A small servo that rolls a robot's hand must be fixed to the wrist bracket behind it. The bracket's face and the servo's rear tabs are 6 mm apart, and two equal pieces, laid together, fill the space. Design one; we need 1,000 a year.

From the roll axis, x across and y up:
- bracket: four M2 threads at (±18, ±8)
- servo tabs: M2 holes at x = ±13.5, y = 14.5, 22.5 and 30.5; the tabs end at x = ±16
- the servo's rear cover, 21.6 mm wide from y = −7 to 30, stands 3 mm behind the tabs, with two plugs in it at y = 19 that are pulled out backwards.

The pair carries about 0.6 N m of bending from the payload and 1.5 N m of roll torque at stall. Indoor use.

Each piece is 3 mm thick, laser-cut from black ABS. With two of them the servo's cover ends 3 mm short of the bracket; a single one would leave it touching.

The shape is a fork. Its prongs lie on the tabs and are 22 mm apart, which passes the cover with 0.2 mm a side and leaves the plugs open from behind. They run up to y = 34.5 to take all three rows of screws. Below, the plate widens to 46 mm for the bracket's screws, and a 4.8 mm bridge under the cover joins the two sides.

The whole bending moment passes the lowest row of tab screws, where the prongs are still broad. About 16 mm of width remains there, so the pair has 2 × 16 × 3² / 6 = 48 mm³ and sees 600 / 48 = 12.5 MPa. ABS yields at about 40. All holes are 2.4 mm.

The part in CadQuery (millimetres):

```python
"""Wrist fork."""

import cadquery as cq

THIN_PLATE = 3
CLEAR = {2: 2.4, 2.5: 2.9, 3: 3.4}  # clearance holes, ISO 273 medium
WINDOW_GAP = 0.2  # round a servo's cover where it passes through a plate
SMALL = dict(half=16, cover_half=10.8, cover_from=-7, side=13.5, side_holes=(6.5, 14.5, 22.5, 30.5))  # Dynamixel AX-12A
FORK_HALF, FORK_LOW, FORK_SHOULDER, FORK_KNEE, FORK_TOP, FORK_HOLES = 23, -12, 13, 19.5, 34.5, (36, 16)


def corners(width, height):
    return [(x * width / 2, y * height / 2) for x in (-1, 1) for y in (-1, 1)]


def both_sides(half):
    """A closed outline from its right half, listed from the bottom up."""
    return [*half, *((-x, y) for x, y in reversed(half))]


def small_tab_holes(*rows):
    return [(x * SMALL["side"], SMALL["side_holes"][k]) for k in rows for x in (-1, 1)]


def prongs():
    """The right half of a fork's top, which lies on a small servo's rear tabs and passes its cover."""
    gap = SMALL["cover_half"] + WINDOW_GAP
    return [(SMALL["half"], FORK_TOP), (gap, FORK_TOP), (gap, SMALL["cover_from"] - WINDOW_GAP)]


fork = (
    cq.Workplane("XY")
    .polyline(both_sides([(FORK_HALF, FORK_LOW), (FORK_HALF, FORK_SHOULDER), (SMALL["half"], FORK_KNEE), *prongs()]))
    .close()
    .extrude(THIN_PLATE)
    .faces(">Z")
    .workplane(origin=(0, 0, 0))
    .pushPoints(corners(*FORK_HOLES) + small_tab_holes(1, 2, 3))
    .hole(CLEAR[2])
)

result = fork
```
